Ten arms on a tool carousel each press a sprung ball against one common ring, which must hold every arm at both ends of its 51° swing; design that ring, 300 a year, greased twice a year. Heights count from the deck it stands on: the hub inside it is 99.94 mm in diameter, three M6 screws come up through the deck on a 114 mm circle and reach 9 mm, and studs hang down to 75 mm. The arms' pivots lie 46 mm up on a 260 mm circle, and their tails end 65 mm from the pivot; the ball, 14 mm across, has its centre 66 mm from the pivot, 30° below level with the arm stored and 21° above with it swung out, and can retreat 5.5 mm against a spring of 175 N plus 9.7 N/mm. A 3 kg tool turns a stored arm with up to 5.1 N m.

All ten balls meet the same profile, so I turn it as one ring and need no setting arm by arm.

- **Stored:** the ball drops into a groove and bears on a flank tilted 48° from square to its travel. That pulls the arm onto its stop with 175 N × tan 48° × 0.066 m = 12.8 N m without friction, 2.5 times the tool's moment.
- **Between:** the race is curved about the pivot at 68 mm. The ball stays pressed in by 5 mm and hardly turns the arm, and the tail clears the race. Its edges are rounded to 10 mm so that the ball climbs over them.
- **Swung out:** a plain neck of 64 mm radius draws the arm outward with 202 N × tan 21° × 0.063 m = 4.9 N m.

The ball touches at a point, with an estimated 2.9 GPa, still to be tested. So I use 16MnCr5, case-hardened, with the race and the 100 mm bore ground. The ring is 73 mm high, 2 mm below the studs, with three M6 threads 11 mm deep in its foot.

CAD program (CadQuery, mm):

```python
"""Detent collar. The deck it stands on is at z = 50, so z is 50 mm more than the height over the deck."""

from math import cos, radians, sin, tan
import cadquery as cq

PIVOT_R = 130
PIVOT_Z = 96
TAP_DRILL = {5: (4.2, 0.8), 6: (5, 1), 8: (6.8, 1.25), 10: (8.5, 1.5)}  # core hole and pitch
SLIP = 0.01

DECK = 50
HUB_D = 100
COLLAR_R, LEDGE, COLLAR_TOP = 74, 55, PIVOT_Z + 27
COLLAR_TAP = 11
TAIL_ANGLE = 30
TAIL_BORE = 14
PLUNGER_R = TAIL_BORE / 2 - 2 * SLIP
NOSE_AT = 66
RACE_R, RACE_EDGE, NECK_R, FLANK = 68, 10, 64, 48  # of the detent collar


def collar_section():
    """The race curves about the pivot. The groove's flank under it draws the arm onto its inner stop, the plain neck over it onto the outer one."""
    tail, lean = radians(TAIL_ANGLE), radians(FLANK - TAIL_ANGLE)
    touch_r = PIVOT_R - NOSE_AT * cos(tail) - PLUNGER_R * cos(lean)
    touch_z = PIVOT_Z - NOSE_AT * sin(tail) + PLUNGER_R * sin(lean)
    flank = lambda z: (touch_r + (z - touch_z) * tan(lean), z)
    outline = [
        (HUB_D / 2, DECK + 1),
        (HUB_D / 2 + 1, DECK),
        (COLLAR_R - 0.5, DECK),
        (COLLAR_R, DECK + 0.5),
        (COLLAR_R, LEDGE - 0.5),
        (COLLAR_R - 0.5, LEDGE),
        flank(LEDGE),
        flank(PIVOT_Z),
        (NECK_R, PIVOT_Z),
        (NECK_R, COLLAR_TOP),
        (HUB_D / 2, COLLAR_TOP),
    ]
    race_edges = cq.selectors.BoxSelector((NECK_R - 2, LEDGE + 8, -1), (COLLAR_R, COLLAR_TOP - 5, 1))
    return (
        cq.Sketch()
        .polygon([*outline, outline[0]])
        .vertices(cq.selectors.NearestToPointSelector((*flank(LEDGE), 0)))
        .fillet(3)
        .reset()
        .push([(PIVOT_R, PIVOT_Z)])
        .circle(RACE_R, mode="s")
        .reset()
        .vertices(race_edges)
        .fillet(RACE_EDGE)  # the plunger climbs over these
        .reset()
    )


def collar_holes(d, depth):
    """Three holes up from the deck."""
    return cq.Workplane("XY", origin=(0, 0, DECK)).polarArray(57, 90, 360, 3).circle(d / 2).extrude(depth)


collar = cq.Workplane("XZ").placeSketch(collar_section()).revolve(360, (0, 0, 0), (0, 1, 0))

# Blind threads, over their core holes
core, pitch = TAP_DRILL[6]
collar = collar.cut(collar_holes(6, COLLAR_TAP)).cut(collar_holes(core, COLLAR_TAP + 3 * pitch))

result = collar
```
